A welding robot stands on a steel column, and this part fixes the column to a concrete floor. Dimensions are from the column's centre.

- The column is a 250 mm square steel tube with a 6 mm wall, standing centrally.
- Four upright ribs, 10 mm thick, stand at the middle of the column's sides and reach out to 207 mm from the centre.
- The floor takes M20 anchors, which are tightened from above with a socket after the column is in place.
- A welding lead and a gas hose, together about 30 mm across, come up from a floor duct at the centre.
- The robot's shoulder drive can apply 2,000 N m in any direction. Throwing the arm also pushes the shoulder sideways with about 2 kN, 1.16 m above the floor, and this adds to it: 2,000 + 2,000 × 1.16 = about 4,300 N m of overturning moment at the floor. The robot's arm reaches 2 m, so any tilt here is magnified at the tool.
- Indoor shop floor. 200 a year.

The anchors have to clear the column and the ribs, so they go in the corners, on a 370 mm square. Each then stands 60 mm outside the lines of the column's walls, with room for a socket. The plate is 440 mm square and carries the ribs with 13 mm to spare for their end welds.

Tipping about one edge, two anchors pull at 405 mm: 4,300 / (2 × 0.405) = 5.3 kN each, even if the robot's weight is ignored. That is light work for M20.

Thickness is set by stiffness. At 20 mm, the pull of two anchors 60 mm from the wall bends the plate to only about 22 MPa. A 10 mm plate would also hold, but it would flex eight times as much, and the 2 m arm would show it.

The anchor holes are 22 mm, and a 60 mm hole passes the lead and hose. S235 welds readily to the column, and the laser cuts outline and holes in one step.

CAD program (FreeCAD, mm):

```python
"""Pedestal foot."""

import FreeCAD as App
import Part
from FreeCAD import Vector


def corners_of(w, h):
    return [(u * w / 2, v * h / 2) for u, v in ((1, 1), (-1, 1), (-1, -1), (1, -1))]


CENTRE = (0, 0)
PEDESTAL_PLATE = 20
PEDESTAL_FOOT = 440

plate = Part.makeBox(PEDESTAL_FOOT, PEDESTAL_FOOT, PEDESTAL_PLATE, Vector(-PEDESTAL_FOOT / 2, -PEDESTAL_FOOT / 2, 0))
plate = plate.makeFillet(4, [e for e in plate.Edges if e.BoundBox.ZLength > PEDESTAL_PLATE / 2])

# holes, each given as (diameter, places)
holes = [(22, corners_of(370, 370)), (60, [CENTRE])]
tools = [Part.makeCylinder(d / 2, PEDESTAL_PLATE + 2, Vector(x, y, -1)) for d, places in holes for x, y in places]

result = plate.cut(tools)
Part.show(result)
```
